Each end of a door closer's piston has a small relief valve that protects the housing when someone forces the door. This part is the valve's seat.

- It is held in a reamed hole, 3.5 mm in diameter and 3 mm deep, in the steel piston. Behind it the hole narrows to 2.9 mm.
- A 2.5 mm steel ball rests on its inner end, pushed outward by a spring with 8 N.
- The ball must lift at about 45 bar, with the pressure acting from outside.
- It works in hydraulic oil and must not come loose or stand proud of the piston's end.
- Two are needed per closer, 80,000 a year.

The opening pressure settles the hole: 8 N / 4.5 MPa = 1.78 mm², which is a 1.5 mm bore. The ball closes on the bore's plain inner edge.

The seat is turned from C360 brass bar. It machines cleanly at this size, and it is softer than the ball, so the edge can bed to the ball's shape.

A press fit holds it without a thread or a ring. The outside is 3.54 mm, 0.04 mm over the hole, and the length of 3 mm fills the hole flush. High pressure pushes the seat against the step behind it, so the fit only has to resist the spring. A short 15 degree cone at the inner end, 0.3 mm long, starts it straight in the hole.

CAD program (CadQuery, mm):

```python
"""Relief seat."""

import math
import cadquery as cq

RELIEF_HOLE = 1.5
SEAT_D, SEAT_L, SEAT_GRIP, SEAT_LEAD = 3.5, 3, 0.04, 0.3  # pressed into a reamed hole, cone first


def tan(degrees):
    return math.tan(math.radians(degrees))


SEAT_R = (SEAT_D + SEAT_GRIP) / 2
SEAT_NOSE = [(SEAT_R - SEAT_LEAD * tan(15), 0), (SEAT_R, SEAT_LEAD)]
profile = [(RELIEF_HOLE / 2, 0), *SEAT_NOSE, (SEAT_R, SEAT_L), (RELIEF_HOLE / 2, SEAT_L)]

result = cq.Workplane("XZ").polyline(profile).close().revolve(360, (0, 0, 0), (0, 1, 0))
```
